A solenoid's flux has to pass from the two legs of its steel yoke into a 4.8 mm plunger that slides on the coil's axis inside a plastic tube of 6.5 mm outside diameter, and this part is the bridge. It lies flush with the coil unit's front face; the legs, 6 mm wide, have inner faces 12.0 mm apart, end 0.8 mm behind that face and must grip the part until resin is moulded round everything, while the coil's flange rests on its back. In front it closes an O-ring groove that is 8.5 mm across at its mouth and presses on it with 17 N at 10 bar; seen along the axis, it must leave resin round a 1.5 mm tube at 5.4 mm sideways and 4.3 mm up, and round 2.4 mm screw holes at (−5.7, 5) and (5.7, −5) mm, in a run of 140,000 a year.

The flux must jump from the plate to the plunger through the plastic tube. With a 6.6 mm hole that gap is (6.6 − 4.8) / 2 = 0.9 mm, so it needs area. At 3.5 mm thick the plate offers about π × 5.7 × 3.5 = 63 mm²; a 0.8 mm sheet would offer 14 mm² and weaken the magnet.

A thick, flat plate of one level with a round hole suits pressing and sintering from iron powder at this volume. The corners are rounded to 0.3 mm for the die.

The outline is a 10.6 mm disc with a flat-ended lug toward each leg. The disc covers the O-ring's groove. A full disc reaching the legs would leave only 0.1 mm of resin beside the exhaust tube; this shape leaves 0.55 mm.

Over the lugs it measures 12.08 mm, so the legs are sprung apart by 0.04 mm each and hold it. They overlap it by 2.7 mm.

The part in CadQuery (millimetres):

```python
"""Pole plate. Leads the flux from the yoke, whose legs lap its edges, into the plunger."""

import cadquery as cq

POLE_T, POLE_D, POLE_HOLE, POLE_GRIP = 3.5, 10.6, 6.6, 0.04  # the yoke's legs are sprung onto it
YOKE_T = 0.8
YOKE_W = 13.6
YOKE_H = 6

lugs = cq.Workplane("YZ").rect(YOKE_W - 2 * (YOKE_T - POLE_GRIP), YOKE_H).extrude(POLE_T)

plate = (
    cq.Workplane("YZ")
    .circle(POLE_D / 2)
    .extrude(POLE_T)
    .union(lugs)
    .edges("|X")
    .fillet(0.3)
    .cut(cq.Workplane("YZ").circle(POLE_HOLE / 2).extrude(POLE_T))
)

result = plate
```
